- Crossbar at each end of a glass-lifting frame; it holds two suction cups.
- Datum: middle of the bar.
- Cups: 300 mm across, centred 345 mm to each side, all facing the glass. Nothing should stand out beyond their rims.
- Each cup's guide is 37.8 mm in diameter and enters through the glass-side face, with four M6 screws on a 50 mm circle. A 4 mm seat plate lies under its flange.
- Pushed right in, the cup's stem and end screw reach 55.4 mm below that face.
- Two square sleeves on the frame hold the bar: 62 mm inside, 70 mm long, centred 150 mm to each side, and 1 mm farther from the frame's middle than the bar's axis.
- Load: up to 2.1 kN on a cup, parallel to the glass, 115 mm in front of the bar's axis, when one vacuum circuit has failed.
- Weather: rain. Yearly need 300.

The cup's stem decides the depth. It needs 55.4 mm, and a 60 mm square tube with a 4 mm wall offers 56 before its far wall. That 0.6 mm is less than the tube's own tolerance: with its side 1% under and its wall 10% over, it offers only 55.0, and the end screw would strike a plain far wall 0.4 mm early. So the far wall has an 18 mm hole behind each cup. It clears the screw's 14 mm head, which takes up the last 4.4 mm of the depth, by 2 mm all round; the rest of the stem stops at 51.0, short of the wall. That tube also slips into the 62 mm sleeves, with 1 mm to spare in front and behind. It lies against their wall nearest the frame's middle, with 2 mm left on the opposite side, and is welded there.

Strength is ample. From the sleeve's edge to the cup is 160 mm, so 2.1 kN gives 336 N·m and about 23 MPa in bending. The 115 mm offset adds 242 N·m of twist, or 10 MPa.

The bar is S355 hollow section, sawn to 960 mm and drilled in a jig that sets both cups. Its ends lie 480 mm out, inside the cups' rims at 495.

Each cup has a 38 mm hole in the glass-side wall only, with four tapped M6 holes round it, and the 18 mm hole in line with it in the far wall. Wall and seat plate together give the screws up to 8 mm of thread.

CAD program (CadQuery, mm):

```python
"""End bar."""

import cadquery as cq

TUBE = 60
TUBE_WALL = 4
BAR_X = 480
CUP_X = 345
GUIDE_D = 38
GUIDE_SCREWS = 50
END_SCREW_D = 18  # clears the 14 mm head of the stem's end screw
SIDES = (-1, 1)


def frame_tube(size, wall, length):
    bore = size - 2 * wall
    inner = cq.Workplane("XY").box(length, bore, bore).edges("|X").fillet(wall)
    return cq.Workplane("XY").box(length, size, size).edges("|X").fillet(2 * wall).cut(inner)


def cup_seat(body, x):
    return (
        body.copyWorkplane(cq.Workplane("XY", origin=(x, 0, TUBE / 2)))
        .pushPoints([(0, 0)])
        .hole(GUIDE_D, TUBE_WALL + 1)
        .pushPoints([(0, 0)])
        .hole(END_SCREW_D)  # passes through the guide's hole and cuts only the far wall
        .polarArray(GUIDE_SCREWS / 2, 45, 360, 4)
        .hole(6, TUBE_WALL + 1)
    )


result = frame_tube(TUBE, TUBE_WALL, 2 * BAR_X)
for side in SIDES:
    result = cup_seat(result, side * CUP_X)
```
